When a small unmanned helicopter lands hard, its splayed legs try to spread. A cross member ties each left and right leg together.

- The legs are 16 mm round tubes of weldable aluminium. At the height of this part their axes are 204 mm apart.
- Both legs lie in one plane with the part, and each leans 18.6° toward the other as it rises.
- Pull along the part: 380 N in the worst landing.
- The front one also carries a 70 g searchlight at mid-length, in a clamp bored for a 10 mm round bar.
- It hangs in the open below the body, in rain and spray.
- Two per aircraft, 80 a year.

The lamp's clamp sets the outside at 10 mm round, so the question is how much wall to put behind it. With 1 mm the section is 28 mm², and 380 N gives only 13 MPa, far below what welded 6061 bears. A solid bar would weigh nearly three times as much for nothing.

I use 6061-T6 tube, sawn and then coped at both ends for welding to the legs. Each cope is 16.1 mm across and tilted 18.6°, so the tube's end lies against the leg all the way round. The blank ends 3 mm short of each leg's axis, which leaves the cope about 3 mm or more to cut all round. Both ends lean in the same plane, so the piece can be turned end for end, though not upside down. It is painted after welding.

One 2.5 mm hole through the wall vents the tube. Without it, welded all round at both ends, the tube is shut, and the air heated in it blows through the last of the weld and leaves a pinhole. The hole is on the lower, longer side, where rain doesn't run in and damp can leave. It lies 30 mm from mid-length, and so clears the lamp's clamp whichever way round the brace is fitted. That leaves about 26 mm² of section, and 380 N then gives 15 MPa there, still far below what welded 6061 bears. The hole stays open when the brace is painted.

The model, in OpenSCAD:

```openscad
// Brace.

$fn = 96;

SIDES = [1, -1];  // port, starboard
TUBE_D = 16;
BRACE_D = 10;
BRACE_WALL = 1;
VENT_D = 2.5;
VENT_X = 30;  // from mid-length, clear of the lamp's clamp
BRACE_Z = 347;
TRACK = 440;
FOOT_BASE = 538;
LEG_TOP_X = 75;
LEG_TOP_BASE = 322;
RAIL_Z = 425;

LEG_RUN = [LEG_TOP_X - TRACK / 2, (FOOT_BASE - LEG_TOP_BASE) / 2, RAIL_Z - TUBE_D / 2];  // port front leg, foot to top
LEG_WAY = LEG_RUN / norm(LEG_RUN);
LEG_FOOT = [TRACK / 2, -FOOT_BASE / 2, TUBE_D / 2];
BRACE_END = LEG_FOOT + LEG_RUN * ((BRACE_Z - TUBE_D / 2) / LEG_RUN.z);
BRACE_SPLAY = asin(-LEG_WAY.x);

module tube() {
    difference() {
        rotate([0, 90, 0])
            cylinder(d = BRACE_D, h = 2 * BRACE_END.x - 6, center = true);
        rotate([0, 90, 0])
            cylinder(d = BRACE_D - 2 * BRACE_WALL, h = 2 * BRACE_END.x, center = true);

        // through the lower wall only, it lets out the air that welding heats
        translate([VENT_X, 0, -BRACE_D])
            cylinder(d = VENT_D, h = BRACE_D);

        for (s = SIDES)
            translate([s * BRACE_END.x, 0, 0])
                rotate([0, -s * BRACE_SPLAY, 0])
                    cylinder(d = TUBE_D + 0.1, h = 40, center = true);
    }
}

tube();
```
